- Job: on a robot's wheel rocker, carry the foot of a coil spring beside the rocker arm, and hold the rod that limits the arm's droop.
- Datum: the spring's axis, and the level of the arm's lower edge, on which the spring's foot also stands.
- Arm: steel plate 12 mm thick, its near face 34 mm from the axis.
- Spring: 46 mm outside, pressing down with up to 800 N.
- Rod: M10, on the spring's axis, rising from this part. It pulls up with 5 kN if the drive wheel hangs over an edge.
- Room: the floor is 40 mm below the datum level, the arm dips by 9 mm here, and sills are 10 mm high. A side plate stands 45 mm beyond the axis.
- Quantity: 80 a year.

This is a short bracket loaded 34 mm from its root, with little height below it. A flat plate under the arm's edge uses the least. It reaches back 46 mm from the axis, across the arm's full 12 mm, so it can be welded along both faces.

The rod's pull sets the thickness: 5,000 x 34 = 170 N m on a section 54 mm wide and 10 mm thick gives 189 MPa. At 8 mm it would be 295 MPa, too near the yield of S355, so 10 mm it is. With the arm at its lowest the plate is still about 20 mm above the floor.

The 54 mm width carries the whole 46 mm spring. The outer corners are rounded to 20 mm, and the end stays 18 mm from the side plate. The hole is tapped M10, because a nut underneath would cost ground clearance. Laser cutting and one tap finish the piece.

The model, in FreeCAD:

```python
"""Spring lug."""

import FreeCAD as App
import Part
from FreeCAD import Vector

ROCKER_IN = 102
SPRING_Y = 148
SPRING_LUG = (54, 10)


def make_spring_lug():
    (width, t), root = SPRING_LUG, ROCKER_IN - SPRING_Y
    lug = Part.makeBox(width, width / 2 - root, t, Vector(-width / 2, root, -t))
    corners = [e for e in lug.Edges if e.BoundBox.ZLength > t / 2 and e.CenterOfMass.y > 0]
    lug = lug.makeFillet(20, corners)
    return lug.cut(Part.makeCylinder(10 / 2, t, Vector(0, 0, -t)))


result = make_spring_lug()
Part.show(result)
```
